- One of four bars that lead a soccer ball (216 to 223 mm) from a machine's inlet to its throwing wheels.
- Datum: the inner face of the inlet plate. The bar stands square on it and is held by an M5 screw through a 5.5 mm hole.
- The bar's axis lies 122.5 mm from the ball path's axis.
- The wheels first touch the ball when its centre is about 60 mm past the datum. The ball still needs support there.
- A beam crosses 139 mm past the datum.
- Load: a careless push of 50 N sideways at the free end.
- Outdoors, rubbed by wet balls.
- 400 a year.

Since the bar is held at one end only, its length and stiffness have to be weighed together. At 125 mm it carries the ball 65 mm past the first touch of the wheels and ends 14 mm short of the beam.

I cut it from 9.5 mm round 6061. The push gives 50 × 125 = 6.25 N m at the root. With the M5 hole taken off, that is about 80 MPa, well under yield, and the tip gives by 1.2 mm.

At this diameter the gap between opposite bars is 235 mm, so the largest ball passes freely.

The free end tapers to 4.5 mm over the last 8 mm, which leaves no sharp edge for a ball to catch. The other end is square and has an M5 thread 10 mm deep. Black anodising protects the rubbed surface.

CAD program (FreeCAD, mm):

```python
"""Guide rail."""

import FreeCAD as App
import Part
from FreeCAD import Vector

PITCH = {3: 0.5, 4: 0.7, 5: 0.8, 6: 1, 8: 1.25, 10: 1.5, 12: 1.75}
TAP_DRILL = {3: 2.5, 4: 3.3, 5: 4.2, 6: 5, 8: 6.8, 10: 8.5}
RAIL_D = 9.525
RAIL_L = 125
UP = Vector(0, 0, 1)


def tapped(at, along, size, length):
    """A metric thread of that length; a blind one is drilled three pitches deeper."""
    d = TAP_DRILL[size]
    depth = length + 3 * PITCH[size]
    thread = Part.makeCylinder(size / 2, length + 3, at - along * 3, along)
    drill = Part.makeCylinder(d / 2, depth, at, along)
    tip = Part.makeCone(d / 2, 0, 0.3 * d, at + along * depth, along)
    return thread.multiFuse([drill, tip]).removeSplitter()


def half_section(outside):
    """The face that a turned piece is revolved from."""
    corners = [(0, outside[0][1]), *outside, (0, outside[-1][1])]
    points = [Vector(x, 0, z) for x, z in corners]
    return Part.Face(Part.makePolygon([*points, points[0]]))


RAIL = [(RAIL_D / 2 - 0.5, 0), (RAIL_D / 2, 0.5), (RAIL_D / 2, RAIL_L - 8), (RAIL_D / 2 - 2.5, RAIL_L)]
RAIL_THREAD = tapped(Vector(0, 0, 0), UP, 5, 10)


def make_guide_rail():
    rail = half_section(RAIL).revolve(Vector(0, 0, 0), UP, 360)
    return rail.cut(RAIL_THREAD)


result = make_guide_rail()
Part.show(result)
```
